Please design a dust cap for the M23 connectors of a servo motor. Each motor ships with two, so 16,000 a year. The fitter pulls them off by hand and throws them away.

Take the connector's mouth as datum. Its M23 x 1 outside thread is 23 mm across and runs back 19 mm to a shoulder. The contacts end inside the mouth. A second connector, with its own cap, stands parallel at 31.5 mm between centres.

The cap has to go on with a push, not by turning, and stay on through transport. It sees only normal warehouse and lorry conditions.

A cap that is pushed over a thread must give, so it is LDPE, injection moulded. A closed ring that gripped all round would be hard to push and sensitive to shrinkage. Six small ribs grip instead: at the closed end they touch at 22.6 mm, 0.2 a side inside the thread, and their draft leaves 0.1 a side at the other ends, 10 mm away. The bore itself is 23.2 mm at the bottom and clears the thread.

The cap is 20 mm long with a 1.5 mm top. Its skirt thus ends 0.5 mm before the shoulder, and the top can seat on the mouth. The wall is 1.0 to 1.4 mm, with 0.6° of draft for the core.

For pulling, a ribbed rim of 28.5 mm runs round the closed end, and a lug reaches a diameter of 30. Even with both lugs facing each other, two caps fit in the 31.5 mm pitch. The closed end has two shallow dishes, and the lug a dimple.

The model, in CadQuery:

```python
"""Connector cap."""

import math
import cadquery as cq

EDGE_BLEND = 0.5
FACE_DRAFT = 2
STEEP_DRAFT = 5
CAP_D, CAP_L, CAP_TOP = 26, 20, 1.5
CAP_BORE, CAP_GRIP = 23.2, 22.6  # at the bottom, and over the ribs that grip the M23 thread
CAP_GRIPS, CAP_GRIP_W, CAP_GRIP_L = 6, 1.2, 10
CAP_RIM_D, CAP_RIM_L = 28.5, 5
CAP_RIBS, CAP_RIB_PITCH, CAP_RIB_W = 19, 15, 1.6
CAP_LUG_ANGLE, CAP_LUG_D, CAP_EYE_D = 60, 30, 1.2
CAP_DISH_D, CAP_DISH = 12, 0.3
CAP_ARC = (7, 10.5, -95, 75)  # a second dish runs half round the first: two radii and two angles
PLASTIC_DRAFT = 0.6


def tan(degrees):
    return math.tan(math.radians(degrees))


def polar(r, degrees):
    return r * math.cos(math.radians(degrees)), r * math.sin(math.radians(degrees))


def arc_slot(inner, outer, start, stop, blend):
    middle = (start + stop) / 2
    return (
        cq.Sketch()
        .segment(polar(inner, start), polar(outer, start))
        .arc(polar(outer, start), polar(outer, middle), polar(outer, stop))
        .segment(polar(outer, stop), polar(inner, stop))
        .arc(polar(inner, stop), polar(inner, middle), polar(inner, start))
        .assemble()
        .vertices()
        .fillet(blend)
    )


def make_cap():
    """z runs from the open end to the closed one."""
    lean = tan(PLASTIC_DRAFT)
    top = cq.Workplane("XY", origin=(0, 0, CAP_L))
    shell = (
        cq.Workplane("XZ")
        .polyline([
            (CAP_BORE / 2 + (CAP_L - CAP_TOP) * lean, 0),
            (CAP_D / 2 - CAP_L * lean, 0),
            (CAP_D / 2, CAP_L),
            (CAP_DISH_D / 2 + CAP_DISH, CAP_L),
            (CAP_DISH_D / 2, CAP_L - CAP_DISH),
            (0, CAP_L - CAP_DISH),
            (0, CAP_L - CAP_TOP),
            (CAP_BORE / 2, CAP_L - CAP_TOP),
        ])
        .close()
        .revolve(360, (0, 0, 0), (0, 1, 0))
        .edges(cq.selectors.NearestToPointSelector((0, 0, CAP_L - CAP_TOP)))
        .fillet(EDGE_BLEND)
    )
    grips = (
        cq.Workplane("XY", origin=(0, 0, CAP_L - CAP_TOP))
        .polarArray((CAP_GRIP + CAP_GRIP_W) / 2, 0, 360, CAP_GRIPS)
        .circle(CAP_GRIP_W / 2)
        .extrude(-CAP_GRIP_L, taper=PLASTIC_DRAFT)
    )
    ribs = (
        top.polarArray(CAP_RIM_D / 2 - 0.1 - 2 / 2, 270 - CAP_RIB_PITCH * (CAP_RIBS - 1) / 2,
                       CAP_RIB_PITCH, CAP_RIBS, fill=False)
        .rect(2, CAP_RIB_W)
        .extrude(-CAP_RIM_L, taper=FACE_DRAFT)
    )
    lug = (
        top.placeSketch(arc_slot(CAP_D / 2 - 0.8, CAP_LUG_D / 2, 90 - CAP_LUG_ANGLE / 2, 90 + CAP_LUG_ANGLE / 2, 0.6))
        .extrude(-CAP_RIM_L, taper=FACE_DRAFT)
    )
    rim = top.circle(CAP_RIM_D / 2).circle((CAP_D - 2) / 2).extrude(-1)
    dish = top.placeSketch(arc_slot(*CAP_ARC, EDGE_BLEND)).extrude(-CAP_DISH, taper=STEEP_DRAFT)
    # the dimple in the lug
    dimple = cq.Solid.makeCone(CAP_EYE_D / 2 - 0.1, CAP_EYE_D / 2 + 0.1, 3,
                               pnt=cq.Vector(0, (CAP_BORE + CAP_LUG_D) / 4, CAP_L - 3 / 2))
    return shell.union(grips).union(ribs).union(lug).union(rim).cut(dish).cut(cq.Workplane(obj=dimple))


result = make_cap()
```
